A removable wiping head plugs into the body of a window vacuum and needs a catch that one thumb can release with 15 N at most. Datum: the joint face x = 0, body at positive x, z up, in mm.

The catch sits under the head's lower cover, in a pocket 27.6 wide. The pocket's roof is at z = -7.3, and at z = -5.85 behind x = -22. One 2.2 mm screw comes from below at x = -29, y = 0.

The body's end wall fills x = 0 to 2. It has an opening 16.8 wide, from z = -9.4 to -4.6, whose lower edge can be caught from behind. The head goes in along x and should lock by itself. The dragging blade pulls it out with up to 20 N.

Wet, and used thousands of times. 100,000 a year.

Acetal bends often without tiring and slides well, so the catch is its own spring, moulded in one piece.

A plate 27 mm wide and 1.6 mm thick is screwed down at its front and slopes away from the cover, which leaves room to press it. At its rear end a tongue 16 mm wide enters the wall's opening. The hook reaches 1.3 mm below the opening's edge, with 0.2 mm of play behind the wall, and a ramp lifts it on the way in.

The thumb presses about 20 mm from the plate's root, and the hook, 8 mm further back, has to rise by 1.3 mm. Taken as a cantilever, that needs about 7 N and stresses the plate to 7 x 20 / 11 = 13 MPa. A 20 N pull loads the tongue to about 6 MPa.

The screw's head sits in a counterbore, clear of the thumb.

CAD program (CadQuery, mm):

```python
"""Head latch."""

import cadquery as cq

SIDE = "XZ"  # side outlines are (x, z) and rise toward the left side
DRAFT = 0.6
LATCH_W = 27
LATCH_X = -29
LATCH_SEAT = -8.6
TONGUE_W = 16
LATCH_BACK = [(LATCH_X - 5, -8.7), (LATCH_X + 4, -9.6), (-0.5, -14)]

blank = (
    cq.Workplane("XY", origin=(LATCH_X - 5, 0, -16))
    .box(10 - LATCH_X, LATCH_W, 9, centered=(False, True, False))
    .edges("|Z")
    .fillet(4)
)
boss = cq.Workplane("XY", origin=(LATCH_X, 0, -9.8)).circle(3.6).extrude(2.5, taper=DRAFT)

# tongue and hook
tongue = (
    cq.Workplane(SIDE)
    .polyline([(-3, -14.1), (-0.5, -14.4), (-0.4, -9.2), (2.2, -9.2), (2.2, -10.7), (3.2, -10.7), (8, -8.6), (8, -7.6), (-2.7, -7.6)])
    .close()
    .extrude(TONGUE_W / 2, both=True)
)

socket = cq.Workplane("XY", origin=(LATCH_X, 0, -13)).circle(2.3).extrude(LATCH_SEAT + 13, taper=DRAFT)
screw_hole = cq.Workplane("XY", origin=(LATCH_X, 0, -9)).circle(1.2).extrude(2)

latch = (
    cq.Workplane(SIDE)
    .polyline(LATCH_BACK + [(x, z - 1.6) for x, z in LATCH_BACK[::-1]])
    .close()
    .extrude(15, both=True)
    .intersect(blank)
    .union(boss)
    .union(tongue)
    .cut(socket)
    .cut(screw_hole)
)

result = latch
```
